- Carries an oil power unit of 43 kg, filled, inside a welding positioner, and passes its weight to four rubber mounts.
- Datum: the middle of the power unit's foot.
- The foot is 80 mm long and 160 mm wide, with M8 threads in its underside at ±25 along and ±45 across.
- From the datum the tank reaches 365 mm one way and the motor 325 mm the other. The tank's underside is 4 mm above the foot's face.
- The mounts are 30 mm across, with M8 threads facing up, at ±385 along and ±45 across.
- The mounts must be reachable from above with the power unit in place.
- Oil drips and dust. The motor starts with every movement.
- 20 a year.

The weight comes in at a short foot in the middle and leaves at mounts far outside it, so the part is a beam in bending. A flat plate does the job: S235, laser-cut, drilled and painted.

I make it 810 × 130 × 8 mm. Each half is a cantilever 345 mm long under 212 N. The stress at the foot's edge is 212 × 345 / (130 × 8² / 6) = 53 MPa.

Sag matters more than stress, because the tank hangs only 4 mm above the plate. The ends bend up by 212 × 345³ / (3 × 210,000 × 5,547) = 2.5 mm against the foot, so the tank stays clear. Plate of 6 mm would bend 5.9 mm and touch it.

All eight holes are 9 mm, for M8. The outer four lie beyond tank and motor, where a key reaches them from above. The foot is screwed on from below, before the unit goes in.

CAD program (CadQuery, mm):

```python
"""Pump tray. Its origin is the middle of its underside; the power unit's foot, the brief's datum, stands on top at z = 8."""

import cadquery as cq

CLEAR = {3: 3.4, 4: 4.5, 6: 6.6, 8: 9, 10: 11, 12: 13.5, 16: 17.5}  # ISO 273 medium
PACK_HOLES = (50, 90)
TRAY = (810, 130, 8)
TRAY_HOLES = (770, 90)
SIDES = (-1, 1)


def corners(length, width):
    return [(i * length / 2, j * width / 2) for i in SIDES for j in SIDES]


def make_tray():
    return (
        cq.Workplane("XY")
        .box(*TRAY, centered=(True, True, False))
        .edges("|Z")
        .fillet(10)
        .faces(">Z")
        .workplane(origin=(0, 0, TRAY[2]))
        .pushPoints(corners(*TRAY_HOLES) + corners(*PACK_HOLES))
        .hole(CLEAR[8])
    )


result = make_tray()
```
